A servo motor's encoder rides on the end of the shaft and needs something to stop its body from turning, yet let it follow 0.1 mm of axial growth and 0.03 mm of side play without loading its small bearings. The fixed side offers two M3 threads at 28.5 mm radius, at 0 and 180°, and the encoder two at 16.5 mm radius, at 90 and 270°, with both pairs of seats in nearly one plane across the axis. The encoder's front face is 41 mm across with an LED standing out at 15.5 mm radius, 225°, the surrounding wall is at a 33 mm radius, and 20,000 motors a year are built.

The part should be stiff about the axis and soft along it, which a thin flat ring does when it is held at two points and drives at two others a quarter turn away. I blank it from hard 301 strip. It has no bends, so the hard temper is no trouble and it lies flat.

The ring runs from 47 to 51 mm in diameter, outside the encoder's face and well clear of the LED. Ears reach out to the fixed threads and tabs reach in to the encoder's, each 7 mm wide.

The strip is 2 mm wide and 0.3 mm thick. Taken as four straight strips of 31 mm, its axial rate is 4 x 12EI/L³ = 1.4 N/mm, so 0.1 mm of growth costs about 0.14 N. Side play is stiffer, since the ring bends in its own plane, and that is why it is only 2 mm wide.

CAD program (build123d, mm):

```python
"""Encoder leaf spring."""

import math
from build123d import *

CLEARANCE = {2: 2.4, 3: 3.4, 4: 4.5, 6: 6.6}
LEAF_T = 0.3
LEAF_RING = (51, 47)
LEAF_SCREW_R = 16.5
LEAF_EAR_R = 28.5


def polar(radius, degrees):
    return radius * math.cos(math.radians(degrees)), radius * math.sin(math.radians(degrees))


def ring_of(radius, angles):
    return [polar(radius, a) for a in angles]


LEAF_EARS = ring_of(LEAF_EAR_R, (0, 180))
LEAF_TABS = ring_of(LEAF_SCREW_R, (90, 270))
LEAF_TAB_W = 7


def leaf_outline():
    """A gimbal ring: two ears on the rear shield, two tabs on the encoder. It is slim, so that 0.03 of side play loads the encoder with 20 N only."""
    outside, inside = LEAF_RING
    with BuildSketch() as leaf:
        Circle(outside / 2)
        SlotCenterToCenter(2 * LEAF_EAR_R, LEAF_TAB_W)
        Circle(inside / 2, mode=Mode.SUBTRACT)
        with Locations(*LEAF_TABS):
            Circle(LEAF_TAB_W / 2)
        with PolarLocations(LEAF_SCREW_R, len(LEAF_TABS), 90):
            Rectangle((outside + inside) / 4 - LEAF_SCREW_R, LEAF_TAB_W, align=(Align.MIN, Align.CENTER))
        fillet([v for v in leaf.vertices() if abs(math.hypot(v.X, v.Y) - outside / 2) < 0.01 and abs(v.Y) > 1], 1.5)
        fillet([v for v in leaf.vertices() if abs(math.hypot(v.X, v.Y) - inside / 2) < 0.01 and abs(v.Y) > 1], 1)
    return leaf.sketch


with BuildPart() as leaf:
    extrude(leaf_outline(), amount=LEAF_T)
    with Locations(*LEAF_EARS, *LEAF_TABS):
        Hole(CLEARANCE[3] / 2)

result = leaf.part
```
